Lower half of a toy's hand controller, holding three AAA cells. Datum: floor, mid-case; x right, y away from the player, mm.

- Upper half: meets it on z = 21 + 0.19y, outline 109×75, wall 2. Its rebate leaves the outer 0.95, 1.5 high. Its 4 mm bosses end at (±16, 19.5, 23.5) and (±43, -30, 16), for 2×8 tapping screws from below.
- Cells: 10.5×44.5, along x, at y -14.8, -4, 6.8, z 11.3. Reversed cells must not connect.
- Contact plates: 0.3 thick, 10.3 high, bosses 0.7 inward, backs at x ±25.5. Right: 18.2 wide at y 1.4, 7.4 at -14.8. Left: 18.2 at -9.4, 7.4 at 6.8. The narrow ones are soldered from above. At each cell's minus end (left at y -14.8 and 6.8, right at -4) a coil spring 3.6 across stands round the boss, soldered to the plate.
- Door: 54×34.6×1.5 at (0, -4), two rear tabs, screw at (0, 17.3).
- Above: solder ends at z 18.3; heads of the board's screws down to z 18.0, at (±15, 10.3) and (±28.5, -20.5); place for a buzzer at (-35, -15).
- Front openings, shared: 17.8×7.8 at x ±29.3, z 26.1; 17.2×11.2 at x 0, z 25.8, for a cap whose back is at y 25.8.
- 100,000 yearly; 1 m falls.

ABS suits a case that is gripped and dropped, and injection moulding forms the cell bay with it. The wall is 2 mm. A lip 0.9 mm thick and 1.3 mm high enters the upper half's rebate with 0.1 mm of play.

The bay's roof is at 17.8 mm, half a millimetre under the solder ends and 0.2 mm under the heads of the board's screws. Slots take the contact plates from below. In front of each plate stands a 1 mm wall with a 4.4 mm window for each cell, so a boss lies 0.5 mm behind the wall's face. A cell's plus pip gets through; its flat end does not. At the minus end the spring reaches out through the window to the flat end; a reversed cell's flat end stops at the wall before a bare boss, and the circuit stays open. Plus and minus are moulded into the roof.

Openings in the bay's end walls let an iron reach the narrow contacts. Slots down its rear wall let the mould form the ledges for the door's tabs without a slide.

The case screws sit in 4.4 mm wells on 1.8 mm seats, which leaves 6.2 mm of screw in the bosses. Four slots let a buzzer be heard. Two ribs back the lower corners of the front cap.

CAD program (FreeCAD, mm):

```python
"""Controller bottom shell."""

import math
import FreeCAD as App
import Part
from FreeCAD import Vector

PIN_DRAFT = 0.6
CASE_WALL = 2
FACE_Z = 34.2
BELLY_Z = 4.5
SPLIT_Z = 21
SPLIT_SLOPE = 0.19
CASE = [((0, 27.8), (0, 22.5, 4.5), (0, 18)),  # seam, keel and belly of each rib
        ((11, 27.8), (10.5, 22.5, 4.5), (8.5, 18)),
        ((21, 27.8), (20.5, 22.8, 3.2), (15.5, 17)),
        ((30, 27.6), (28.5, 23, -4.2), (21, 15.3)),
        ((37.5, 25.6), (34.8, 21.3, -5.2), (24.5, 13.3)),
        ((42.8, 19), (38.3, 15.8, 0.5), (27, 10.3)),
        ((46.3, 10), (39.5, 8.3, 4.5), (28.5, 5.5)),
        ((49, 0), (41, 0, 4.5), (29.3, 0)),
        ((51.7, -12), (43.5, -10.5, 1.8), (29.5, -6.5)),
        ((54, -24), (46, -21, -2.4), (29.3, -12.5)),
        ((54.3, -35), (46.5, -29.5, -3.4), (28.5, -17)),
        ((50.5, -44), (44.5, -35, -2.8), (27.3, -19.5)),
        ((43.5, -45), (40.3, -35.5, -1.6), (25.5, -21)),
        ((37, -38.5), (35, -31.5, 1.2), (23, -21.5)),
        ((30, -32.3), (28, -27, 4.2), (19.5, -21.5)),
        ((17, -30), (16, -25.5, 4.5), (11.5, -21.5)),
        ((0, -29.8), (0, -25.5, 4.5), (0, -21.5))]
LIP_HEIGHT, LIP_PLAY = 1.3, 0.1
GROOVE_WIDTH, GROOVE_DEPTH = 0.5, 0.3
GRIP_LINE = [(56, -14), (48.5, -15), (42.3, -20), (37, -28), (31.5, -37)]
PLAY = 0.2
SHOULDER_X = 29.3
SHOULDER_Z = 26.1
SHOULDER_WIDTH = 17.4
SHOULDER_HEIGHT = 7.4
SHOULDER_R = 2.4
SHOULDER_BACK = 19.3
NOSE_WIDTH = 27.4
NOSE_Y = 29
NOSE_BOTTOM = 17
INSET_WIDTH = 17
INSET_HEIGHT = 11
INSET_Z = 25.8
INSET_R = 1.8
INSET_BACK = NOSE_Y - CASE_WALL - 1.2
CAP_STOP = (1.2, 3)  # thickness and depth of the ribs behind the centre cap, two in each shell
CAP_STOPS = [(s * (INSET_WIDTH / 2 - 0.4), INSET_BACK - 0.15 - CAP_STOP[1] / 2) for s in (1, -1)]
CAP_STOP_TOP, CAP_STOP_LEAD = 23.5, 1  # the lower pair, whose lead-in rights the cap as the shells close
SCREW_LENGTH = 8
PILOT = 1.6
CLEAR = 2.3
BOSS = 4
HEAD_BORE = 4.4
SEAT_THICK = 1.8
WELL_WALL = 1.3
CASE_SCREWS = [(sx * x, y, z) for sx in (1, -1) for x, y, z in ((16, 19.5, 23.5), (43, -30, 16))]  # z: where the bosses meet
BUZZER = (-35, -15)
SOUND_SLOT = 1.5
SOUND_LENGTH = 9
SOUND_PITCH = 2.8
CELL_PITCH = 10.8
CELL_Y = -4
DOOR_THICK = 1.5
DOOR_LENGTH = 54
DOOR_WIDTH = 34.6
DOOR_TAB_X = 13
DOOR_TAB = 6
DOOR_SCREW_Y = 17.3
DOOR_WELL = 1.7  # sinks the screw's head
DOOR_BOSS = 6.6
NECK_LENGTH = 3.5
LEDGE_Z = BELLY_Z + DOOR_THICK
CELL_Z = LEDGE_Z + 5.3
BAY_TOP = LEDGE_Z + 10.6
BAY_WIDTH = 3 * CELL_PITCH + 0.4
BAY_WALL = 1.2
MARK_X, MARK_LENGTH, MARK_WIDTH = 17, 4.4, 1  # plus and minus in the bay's roof
PLATE_X = 25.5
PLATE_WIDTH = 7.4
CONTACT_WINDOW = 4.4  # only a cell's pip, or the spring, reaches through it to the plate
LUG_WIDTH = 2.4
LUG_X = (PLATE_WIDTH - LUG_WIDTH) / 2  # at the plate's edge, clear of the left stick's leg


def tan(angle):
    return math.tan(math.radians(angle))


CELL_ROWS = [(end, CELL_Y + k * CELL_PITCH) for k, end in ((-1, 1), (0, -1), (1, 1))]
BRIDGES = [(1, CELL_Y + CELL_PITCH / 2), (-1, CELL_Y - CELL_PITCH / 2)]
TERMINALS = [(1, CELL_Y - CELL_PITCH), (-1, CELL_Y + CELL_PITCH)]


def pillar(d, z0, z1, draft=0.0):
    """A round post of diameter d at z0 that narrows by the draft toward z1."""
    base, axis = Vector(0, 0, z0), Vector(0, 0, 1 if z1 > z0 else -1)
    height = abs(z1 - z0)
    if draft:
        return Part.makeCone(d / 2, d / 2 - height * tan(draft), height, base, axis)
    return Part.makeCylinder(d / 2, height, base, axis)


def pilot(d, z0, z1):
    """A cored hole for a tapping screw that enters at z0: drafted, and of diameter d at its middle."""
    return pillar(d + abs(z1 - z0) * tan(PIN_DRAFT), z0, z1, PIN_DRAFT)


def block(width, length, z0, z1, r=0.0, draft=1.0):
    """A block of width x length at z0, with corners of radius r, that narrows by the draft toward z1."""
    less = abs(z1 - z0) * tan(draft)
    (low, x0, y0), (high, x1, y1) = sorted([(z0, width / 2, length / 2), (z1, width / 2 - less, length / 2 - less)])
    solid = Part.makeWedge(-x0, low, -y0, -y1, -x1, x0, high, y0, y1, x1)
    solid.rotate(Vector(0, 0, 0), Vector(1, 0, 0), 90)  # the wedge tapers along y
    if r:
        solid = solid.makeFillet(r, [e for e in solid.Edges if e.BoundBox.ZLength > 0.9 * e.Length])
    return solid


def both_sides(half):
    """A closed row of points from those of its right half, which begins and ends on the centre line."""
    return half + [Vector(-p.x, p.y, p.z) for p in half[-2:0:-1]]


def spline(points, **options):
    """A smooth curve through the points."""
    curve = Part.BSplineCurve()
    curve.interpolate(points, **options)
    return curve


def stripe(points, width, z0, z1):
    """An upright wall along a smooth line."""
    line = spline([Vector(x, y, z0) for x, y in points]).toShape()
    params = [line.getParameterByLength(line.Length * k / 16) for k in range(17)]
    left, right = [[line.valueAt(u) + line.tangentAt(u).cross(Vector(0, 0, s * width / 2)) for u in params] for s in (1, -1)]
    edges = [spline(left).toShape(), Part.makeLine(left[-1], right[-1]),
             spline(right).toShape(), Part.makeLine(right[0], left[0])]
    return Part.Face(Part.Wire(edges)).extrude(Vector(0, 0, z1 - z0))


def split_z(y):
    return SPLIT_Z + SPLIT_SLOPE * y


def case_rib(row, t):
    """A point on one rib of the case: t runs from 0 at the seam to 1 at the belly."""
    seam, keel, belly = row
    start = Vector(*seam, split_z(seam[1]))
    low, end = Vector(*keel), Vector(*belly, BELLY_Z)
    run, down = Vector(start.x - low.x, start.y - low.y, 0), (start.z - low.z) * 0.4
    poles = [start, start - Vector(0, 0, down) - Vector(run).normalize() * (0.07 * down), low + run * 0.65, low,
             end + Vector(low.x - end.x, low.y - end.y, 0) * 0.45, end]
    n = len(poles) - 1
    return sum((p * (math.comb(n, i) * t ** i * (1 - t) ** (n - i)) for i, p in enumerate(poles)), Vector())


def case_contour(inset, t):
    """A closed line round the case through all its ribs."""
    points, before, after = [both_sides([case_rib(row, u) for row in CASE]) for u in (t, max(t - 0.01, 0), min(t + 0.01, 1))]
    line = []
    for i, p in enumerate(points):
        along = points[(i + 1) % len(points)] - points[i - 1]
        if t == 0:
            q = p + Vector(along.y, -along.x, 0).normalize() * inset
            line.append(Vector(q.x, q.y, split_z(q.y)))
        elif t == 1:
            line.append(p + Vector(0, 0, inset))
        else:
            line.append(p + (after[i] - before[i]).cross(along).normalize() * inset)
    curve = spline(line, PeriodicFlag=True, Parameters=[float(k) for k in range(len(line) + 1)])
    return [curve.value(k / 2) for k in range(2 * len(line))]


def hull(inset):
    """The lower half of the case: one smooth skin through its contours, closed by the flat belly and by the seam."""
    contours = [case_contour(inset, k / 14) for k in range(15)]
    surface = Part.BSplineSurface()
    surface.approximate(Points=[line + line[:1] for line in contours], DegMin=3, DegMax=3, Continuity=2, Tolerance=0.02,
                        ParamType="ChordLength")
    skin = surface.toShape()
    ends = [Part.Face(Part.Wire([edge])) for edge in skin.Edges if edge.Length > 100]
    shell = Part.Compound([skin] + ends)
    shell.sewShape()
    solid = Part.Solid(shell.Shells[0])
    if solid.Volume < 0:
        solid.reverse()
    return solid


def rim(inset, z0, z1):
    """The seam's outline, set in, from z0 to z1 above the seam."""
    outline = Part.Face(Part.Wire([spline(case_contour(inset, 0), PeriodicFlag=True).toShape()]))
    return outline.translated(Vector(0, 0, z0)).extrude(Vector(0, 0, z1 - z0))


def case(inset):
    """The lower half of the controller as one solid: hull, and the nose that carries the centre cap."""
    nose = block(NOSE_WIDTH - 2 * inset, 10 - 2 * inset, split_z(NOSE_Y) + 2, NOSE_BOTTOM + inset, 2.6 - inset, 1.5)
    bottom = min(nose.Faces, key=lambda f: f.CenterOfMass.z)
    nose = nose.makeFillet(2.2 - inset, bottom.Edges).translated(Vector(0, NOSE_Y - 5, 0))
    below_seam = Part.Face(Part.makePolygon([Vector(-60, -60, 0), Vector(-60, 60, 0), Vector(-60, 60, split_z(60)),
                                             Vector(-60, -60, split_z(-60)), Vector(-60, -60, 0)])).extrude(Vector(120, 0, 0))
    return hull(inset).fuse(nose.common(below_seam)).removeSplitter()


def case_grooves():
    """The line across each grip."""
    core = hull(GROOVE_DEPTH)
    return [stripe([(s * x, y) for x, y in GRIP_LINE], GROOVE_WIDTH, -1, FACE_Z + 1).cut(core) for s in (1, -1)]


def front_window(x, z, width, height, r, back):
    """An opening with rounded corners that runs forward from y = back."""
    box = Part.makeBox(width, NOSE_Y + 3 - back, height, Vector(x - width / 2, back, z - height / 2))
    return box.makeFillet(r, [e for e in box.Edges if e.BoundBox.YLength > 1])


def front_windows():
    """Openings for the shoulder buttons and the centre cap, half in each shell."""
    windows = [front_window(s * SHOULDER_X, SHOULDER_Z, SHOULDER_WIDTH + 2 * PLAY, SHOULDER_HEIGHT + 2 * PLAY,
                            SHOULDER_R + PLAY, SHOULDER_BACK) for s in (1, -1)]
    windows.append(front_window(0, INSET_Z, INSET_WIDTH + PLAY, INSET_HEIGHT + PLAY, INSET_R + PLAY / 2, INSET_BACK + 0.2))
    return windows


def contact_slot(x, y, width):
    """A slot for a contact plate, which narrows toward the bay's roof."""
    z = LEDGE_Z - 0.1
    depth = BAY_TOP - z
    top = 0.25
    foot = top + depth * tan(PIN_DRAFT)
    y0 = y - width / 2 - 0.05
    profile = Part.makePolygon([Vector(x - foot, y0, z), Vector(x + foot, y0, z), Vector(x + top, y0, BAY_TOP),
                                Vector(x - top, y0, BAY_TOP), Vector(x - foot, y0, z)])
    return Part.Face(profile).extrude(Vector(0, width + 0.1, 0))


def cell_bay():
    """The room for three cells and their door, with slots for the contacts."""
    bay = block(2 * PLATE_X - 3, BAY_WIDTH, LEDGE_Z - 0.1, BAY_TOP).translated(Vector(0, CELL_Y, 0))
    parts = [block(DOOR_LENGTH + 0.6, DOOR_WIDTH + 0.6, LEDGE_Z, -1, 1.3, -1).translated(Vector(0, CELL_Y, 0)),
             block(7.6, 10.6, LEDGE_Z, -1, 3.3, -1).translated(Vector(0, DOOR_SCREW_Y - 1.5, 0)),
             pillar(DOOR_BOSS + 0.6, LEDGE_Z - 0.1, LEDGE_Z + DOOR_WELL, 2).translated(Vector(0, DOOR_SCREW_Y, 0))]
    for places, width in ((BRIDGES, PLATE_WIDTH + CELL_PITCH), (TERMINALS, PLATE_WIDTH)):
        for end, y in places:
            parts.append(contact_slot(end * (PLATE_X - 0.25), y, width))
    for plus, y in CELL_ROWS:
        for end in (1, -1):
            parts.append(block(2.2, CONTACT_WINDOW - 0.1, BAY_TOP, LEDGE_Z - 0.1, draft=-PIN_DRAFT)
                         .translated(Vector(end * (PLATE_X - 1.3), y, 0)))
            # polarity marks
            parts.append(block(MARK_WIDTH, MARK_LENGTH, BAY_TOP, BAY_TOP + 0.25, draft=0).translated(Vector(end * MARK_X, y, 0)))
        parts.append(block(MARK_LENGTH, MARK_WIDTH, BAY_TOP, BAY_TOP + 0.25, draft=0).translated(Vector(plus * MARK_X, y, 0)))
    bay = bay.multiFuse(parts).removeSplitter()
    for s in (1, -1):  # ribs between the cells
        bay = bay.cut(block(30, BAY_WALL, BAY_TOP, CELL_Z + 2.5).translated(Vector(0, CELL_Y + s * CELL_PITCH / 2, 0)))
    return bay


def bay_box():
    """The bay's walls and the frame round the door, as seen from inside the case."""
    walls = block(2 * (PLATE_X + BAY_WALL) + 0.4, BAY_WIDTH + 2 * BAY_WALL, LEDGE_Z, BAY_TOP + BAY_WALL, 1)
    frame = block(DOOR_LENGTH + 3.4, DOOR_WIDTH + 3.4, LEDGE_Z + 1.4, -1, 2, -1)
    screw_frame = block(10.4, 13.4, LEDGE_Z + 1.4, -1, 4.6, -1)
    seat = pillar(DOOR_BOSS + 3, LEDGE_Z, LEDGE_Z + DOOR_WELL + 1.4, 1)
    boss = pillar(BOSS, BELLY_Z + DOOR_WELL + SCREW_LENGTH + 2.2, LEDGE_Z, -1)
    return walls.translated(Vector(0, CELL_Y, 0)).multiFuse([
        frame.translated(Vector(0, CELL_Y, 0)),
        screw_frame.translated(Vector(0, DOOR_SCREW_Y - 1.5, 0)),
        seat.translated(Vector(0, DOOR_SCREW_Y, 0)),
        boss.translated(Vector(0, DOOR_SCREW_Y, 0))]).removeSplitter()


def tab_windows():
    """Slots down the bay's rear wall, from which the mould forms the ledges for the door's tabs."""
    slot = block(DOOR_TAB + 0.6, 4.2, LEDGE_Z - 0.1, BAY_TOP + BAY_WALL + 0.5, draft=-3)
    return [slot.translated(Vector(s * DOOR_TAB_X, CELL_Y - BAY_WIDTH / 2 - 1.6, 0)) for s in (1, -1)]


def lug_windows():
    """Openings in the bay's end walls, in which an iron reaches the terminals' lugs."""
    opening = block(3, LUG_WIDTH + 0.8, BAY_TOP - 1, BAY_TOP + BAY_WALL + 0.5, draft=-4)
    return [opening.translated(Vector(end * (PLATE_X + 0.6), y - end * LUG_X, 0)) for end, y in TERMINALS]


def screw_well(z, wall=0.0):
    """The well for a case screw whose bosses meet at z, or with a wall the tube round it."""
    return pillar(HEAD_BORE + 2 * wall, z - SEAT_THICK + wall * 2, -2, -0.7)


def cap_stops():
    """Ribs behind the centre cap's lower corners, which run out into the front wall."""
    stop = block(*CAP_STOP, CAP_STOP_TOP, BELLY_Z, draft=-0.5)
    lead = [e for e in stop.Edges
            if e.CenterOfMass.z > CAP_STOP_TOP - 0.01 and e.CenterOfMass.y > CAP_STOP[1] / 2 - 0.01]
    stop = stop.makeChamfer(CAP_STOP_LEAD, lead)
    room = case(CASE_WALL / 2)
    return [stop.translated(Vector(x, y, 0)).common(room) for x, y in CAP_STOPS]


def make_bottom_shell():
    inside = bay_box().multiFuse([screw_well(z, WELL_WALL).translated(Vector(x, y, 0)) for x, y, z in CASE_SCREWS])
    inside = inside.common(hull(CASE_WALL / 2).fuse(block(120, 100, CELL_Z, FACE_Z, draft=0)))

    lip = rim(CASE_WALL / 2 + LIP_PLAY / 2, 0, LIP_HEIGHT)
    lip = lip.cut(rim(CASE_WALL - 0.05, -1, LIP_HEIGHT + 1))
    lip = lip.cut(Part.makeBox(120, 2 * (NOSE_Y - SHOULDER_BACK + 1), 30, Vector(-60, SHOULDER_BACK - 1, SPLIT_Z - 15)))

    part = case(0)
    part = part.cut(Part.makeBox(140, 120, 20, Vector(-70, -60, -20)))
    for groove in case_grooves():
        part = part.cut(groove)
    part = part.cut(case(CASE_WALL))
    part = part.fuse(lip)
    for window in front_windows():
        part = part.cut(window)
    part = part.fuse(inside)
    for stop in cap_stops():
        part = part.fuse(stop)
    part = part.cut(cell_bay())
    for window in tab_windows() + lug_windows():
        part = part.cut(window)
    for k in range(4):  # sound slots
        slot = block(SOUND_SLOT, SOUND_LENGTH, 0, CELL_Z, 0.6, -PIN_DRAFT)
        part = part.cut(slot.translated(Vector(BUZZER[0] + (k - 1.5) * SOUND_PITCH, BUZZER[1], 0)))
    for hole in (pilot(PILOT, LEDGE_Z + DOOR_WELL, BELLY_Z + DOOR_WELL + SCREW_LENGTH + 0.8),
                 pillar(CLEAR, LEDGE_Z + DOOR_WELL, BELLY_Z + DOOR_WELL + NECK_LENGTH - 0.3, 2)):
        part = part.cut(hole.translated(Vector(0, DOOR_SCREW_Y, 0)))
    for x, y, z in CASE_SCREWS:
        for hole in (screw_well(z), pillar(CLEAR, z - SEAT_THICK, z), pillar(BOSS + PLAY, z, z + 1, -10)):
            part = part.cut(hole.translated(Vector(x, y, 0)))
    return part


result = make_bottom_shell()
Part.show(result)
```
